Off the truck, the manipulator stands on two long members at the bottom of its base. Please design that member; we need 40 a year.

Datum: ground, front edge and centreline of the base. The base is 1,130 mm long. A 10 mm side plate stands along each member, its inner face 420 mm from the centreline. Cross-pieces 30 mm high join the pair at 25, 205, 465, 725 and 1,090 mm from the front and will be cut to fit between them. An 8 mm rear plate stands on top, its rear face flush with the end. A carriage travels above, 52 mm over the ground at the members and 34 mm near the centreline.

The machine weighs 1,170 kg, so each member carries 5.7 kN, perhaps all on one 100 mm timber. It stands outdoors in mud and rain.

The member needs a flat foot, a flat side against the side plate and little height. Hollow section gives all three straight from the saw. I take S355 tube, 80 × 30 with 3 mm walls, 1,130 mm long.

The height of 30 matches the cross-pieces, so the ladder lies flush, and leaves 22 mm under the moving carriage at the rails and 4 mm near the centreline. The 80 mm width spreads the weight on soft ground. If everything rests on one 100 mm timber, the wall beside the side plate may take all 5.7 kN: 5,700 / (3 × 100) = 19 MPa, far below the steel's yield of 355 MPa. Bending along the length is no concern, because the side plate is joined to it all the way.

Both ends stay open, so welding gas can escape and no vent is drilled. Mud and rain can enter there too, and paint does not reach the inside: left bare, the steel there would rust. So I have the inside sprayed with cavity wax from both ends, once the base is welded and painted; water drains by the open ends. Mud can wear the wax away, so each year the rail is hosed out, dried and waxed again. One rail weighs about 5.3 kg.

The model, in OpenSCAD:

```openscad
// Base rail, drawn along z from its front end at z = 0; x runs across the base and y up.
//
// The origin is the middle of the section: 15 mm over the ground and 380 mm from the base's centreline.

$fn = 96;

BASE_L = 1130;
RAIL_W = 80;
RAIL_H = 30;
TUBE_WALL = 3;

// both ends stay open; the inside is waxed after painting

module rounded_rectangle(w, h, r) {
    offset(r = r)
        square([w - 2 * r, h - 2 * r], center = true);
}

module tube(w, h, length, wall) {
    linear_extrude(height = length)
        difference() {
            rounded_rectangle(w, h, 2 * wall);
            rounded_rectangle(w - 2 * wall, h - 2 * wall, wall);
        }
}

tube(RAIL_W, RAIL_H, BASE_L, TUBE_WALL);
```
